The steering head of a child's balance bike turns in a steel tube. This part ties that tube to the two plywood frame plates.

Heights are from the tube's lower end, distances rearward from its axis.

- Tube: mild steel, 15 mm across, 122 mm long. The part is welded to its rear.
- Plates: they clamp the part from both sides, with flat faces from 16 to 54 mm behind the axis and from 13 to 112 mm high.
- Two bolts, 39 mm behind the axis at heights 30 and 92, with nut barrels 8 mm across that pass through the part.
- Worst load: 1 kN fore and aft at the front axle, 222 mm below the tube's lower end.
- Outdoors, in rain. 20,000 a year.

The blow acts 283 mm below the middle of the two bolts. 283 Nm over their 62 mm spacing, plus half the blow itself, puts about 5.1 kN on one bolt. In 4 mm of steel the 8 mm barrel then bears at 5,100/32 = 160 MPa. At 3 mm it would be about 210, close to the 235 at which S235 yields.

So the part is a flat 4 mm plate of S235, which welds well to the tube, stamped in one stroke and zinc plated after welding. It is 88 mm high, which leaves 17 mm of tube free at each end. Its rounded corners leave 82 mm of edge against the tube, which keeps bending at the weld to about 63 MPa. It reaches back to 54 mm, the end of the plates' flats.

The holes are 8.2 mm, with at least 8.9 mm of steel to the nearest edge, so stamping does not distort them. The corners have 3 mm radii.

CAD program (OpenSCAD, mm):

```openscad
// Head tab. x runs rearward from the tube's axis, y up along it from the front axle, 222 mm below the tube's lower end.

$fn = 96;

M6_NUT_HOLE = 8.2;
KNEE_U = 54;
HEAD_BOLTS = [[39, 252], [39, 314]];
TUBE_D = 15;
TUBE_L = 122;
TUBE_W = 222;
TAB_T = 4;
TAB_L = 88;
TAB_R = 3;

width = KNEE_U - TUBE_D / 2;

linear_extrude(TAB_T)
    difference() {
        translate([TUBE_D / 2 + width / 2, TUBE_W + TUBE_L / 2])
            offset(r = TAB_R)
                offset(delta = -TAB_R)
                    square([width, TAB_L], center = true);

        for (p = HEAD_BOLTS)
            translate(p)
                circle(d = M6_NUT_HOLE);
    }
```
